A mains connector's inner parts need closing off before plastic is shot in behind them. Positions in mm, x from the connector's face, z toward earth.

- Seat in the housing: 25.9 x 17.9, corners R2.7, from x = 25 to the open end at 32.5. Catch windows mid broad sides, x = 25.8 to 27, 4.2 wide.
- Insulated cores, 2.9 to 3.2 thick, pass at (±3.4, -4) and (3.1, 4). Earth must stay apart from the live cores behind.
- The contact holder and the contacts crimped to the cores end at x = 25. They bear on the cover's front, and the holder backs it against the shot.
- A spring, 4.2 outside, 0.5 wire, centred at (-7.85, 3), pushes back with up to 6.1 N.
- A slider's bar, 6 high, strikes the front at x = 25 at full stroke. Its tail, outward from y = -10.1, z = 0 to 2.6, runs back to x = 29.
- The tail's slot through the housing's side, z = -0.2 to 2.8, is open to the rear. It runs out through a boss with its face at y = -16.4; the slider's button passes just outside, at y = -16.6.
- No melt may get past. 100,000 a year.

Keeping melt out settles most of this shape. A 2.5 mm plate fills the seat, in PA6-GF30 V0 to stand the pressure of the shot. Its core holes are 2.9 mm, the thinnest core's size, so they hug the soft insulation. Small funnels at the back help to thread the cores.

The slider's tail passes through the plate, so a hood reaching to x = 30.5 closes over its whole travel, with 0.2 mm to spare at the end. A tongue on the same side plugs the open end of the housing's slot.

Two barbs, 4 mm wide and 0.4 mm high, ramp in and snap into the windows; they hold the cover against the spring until the plastic is shot. A 2.8 mm pin, 6 mm long, stands inside the spring and keeps it from buckling sideways at its seat. Behind the plate a 1.1 mm barrier parts the earth core from the live ones.

It is injection moulded, parted at the back of the plate. The parting steps forward to x = 27 behind the barbs, which would otherwise catch in the tool, and back to the rear end of the tongue, which widens that way.

The model, in OpenSCAD:

```openscad
// Cover.

$fn = 96;

DRAFT = 0.6;
RIB = 1.2;
PLAY = 0.2;
LEAD_IN = 0.3;
POLE_PITCH = 13;
ROW_Z = 4;
POLES = [[-POLE_PITCH / 2, -ROW_Z], [POLE_PITCH / 2, -ROW_Z], [0, ROW_Z]];
NOSE_W = 28;
NOSE_H = 20;
NOSE_L = 20.5;
HOUSING_L = 32.5;
ROOM_W = 24.6;
// the room widens to a seat for the cover
COVER_X = 25;
COVER_BACK = 27.5;
SEAT_W = 25.9;
SEAT_H = 17.9;
SEAT_R = 2.7;
BARB_X = 27;
BARB_L = 1.2;
BARB_W = 4;
BARB_H = 0.4;
HOOD_X = 30.5;
HOOD_Y = -8.7;
// the housing's boss round the slot; the plug ends flush with its face
BOSS_Y = -16.3;
BOSS_FOOT = 7.2;
STROKE = 2.8;
BUTTON_Y = -16.6;
BAR_Y = -12.1;
BAR_T = 2;
BAR_H = 6;
STEM_X = 23.2;
STEM_END = 26.2;
STEM_H = 2.6;
FORK_Y = -5.6;
SPRING_D = 4.2;
SPRING_WIRE = 0.5;
GUIDE_L = 6;  // the cover's pin in the spring
GUIDE_DRAFT = 2;
SPRING_AT = [(BAR_Y + BAR_T + FORK_Y) / 2, BAR_H / 2];
BEND_R = 1.2;
FOLD_Y = 2.6;
BARRIER_W = 20;
BARRIER_T = 1.1;
CORE_D = 2.9;
COPPER_D = 1.4;  // the strands, 1.6 across when loose, as the crimps compact them
WIRE_Y = FOLD_Y + BEND_R - COPPER_D / 2;
BARRELS = [for (p = POLES) [p.x > 0 ? p.x - WIRE_Y : p.x + WIRE_Y, p.y]];
EPS = 0.01;

// A block between pairs of coordinates; it grows (1) or shrinks (-1) by the draft on its way along x.
// Its drafted sides can start early, ahead of xs[0].
module block(xs, ys, zs, grow = 0, early = 0) {
    slope = 2 * grow * tan(DRAFT);
    length = xs[1] - xs[0];
    size = [ys[1] - ys[0], zs[1] - zs[0]];
    start = size - slope * early * [1, 1];
    end = size + slope * length * [1, 1];
    translate([xs[0] - early, (ys[0] + ys[1]) / 2, (zs[0] + zs[1]) / 2])
        rotate([90, 0, 90])
            linear_extrude(height = length + early, scale = [end.x / start.x, end.y / start.y])
                square(start, center = true);
}

function across(width) = [-width / 2, width / 2];

module seat_room(start = COVER_X, end = HOUSING_L) {
    hull()
        for (y = [-1, 1], z = [-1, 1])
            translate([start, y * (SEAT_W / 2 - SEAT_R), z * (SEAT_H / 2 - SEAT_R)])
                rotate([0, 90, 0])
                    cylinder(
                        h = end - start,
                        r1 = SEAT_R + (start - COVER_X) * tan(DRAFT),
                        r2 = SEAT_R + (end - COVER_X) * tan(DRAFT)
                    );
}

module stem_slot() {
    block([STEM_X - PLAY, HOUSING_L + EPS], [BUTTON_Y - 1, BAR_Y], [-PLAY, STEM_H + PLAY], 1);
}

module tail_room() {
    block(
        [COVER_X, STEM_END + STROKE + PLAY],
        [BUTTON_Y - 1, HOOD_Y - RIB],
        [-PLAY - 0.1, STEM_H + PLAY + 0.1],
        -1,
        early = COVER_X - NOSE_L
    );
}

// a hood over the slider's tail
module hood() {
    block([COVER_BACK, HOOD_X], [-NOSE_W / 2, HOOD_Y], [-PLAY - RIB, STEM_H + PLAY + RIB], -1, early = EPS);
}

// a plug for the end of the slider's slot, rooted in the hood
module plug() {
    difference() {
        intersection() {
            stem_slot();
            block([NOSE_L, HOUSING_L], [BOSS_Y, -ROOM_W / 2], across(BOSS_FOOT), 1);
        }
        seat_room(HOOD_X, HOUSING_L + 2 * EPS);
    }
}

module barb() {
    rotate([90, 0, 0])
        linear_extrude(height = BARB_W, center = true)
            polygon([
                [BARB_X - BARB_L, SEAT_H / 2],
                [BARB_X, SEAT_H / 2],
                [BARB_X, SEAT_H / 2 + BARB_H]
            ]);
}

module core_hole() {
    r = CORE_D / 2;
    depth = COVER_BACK - COVER_X;
    rotate([0, -90, 0])
        rotate_extrude()
            polygon([
                [0, -EPS],
                [r + LEAD_IN + EPS / 2, -EPS],
                [r, 2 * LEAD_IN],
                [r, depth + EPS],
                [0, depth + EPS]
            ]);
}

module pin() {
    r = SPRING_D / 2 - SPRING_WIRE - PLAY;
    translate([COVER_X, SPRING_AT.x, SPRING_AT.y])
        rotate([0, -90, 0])
            translate([0, 0, -EPS])
                cylinder(
                    h = GUIDE_L + EPS,
                    r1 = r + EPS * tan(GUIDE_DRAFT),
                    r2 = r - GUIDE_L * tan(GUIDE_DRAFT)
                );
}

module cover() {
    difference() {
        union() {
            difference() {
                union() {
                    intersection() {
                        seat_room();
                        union() {
                            block([COVER_X - 1, COVER_BACK], across(NOSE_W), across(NOSE_H));
                            hood();
                        }
                    }
                    plug();
                }
                tail_room();
            }

            // a barrier between earth and the live cores, and two barbs
            block(
                [COVER_BACK, HOUSING_L],
                [HOOD_Y - RIB / 2, BARRIER_W / 2],
                across(BARRIER_T),
                -1,
                early = EPS
            );
            barb();
            mirror([0, 0, 1]) barb();
        }

        // holes of the thinnest standard core's size (2.9 to 3.2) hug the soft insulation and keep the melt out
        for (at = BARRELS)
            translate([COVER_BACK, at.x, at.y])
                core_hole();
    }

    pin();
}

cover();
```
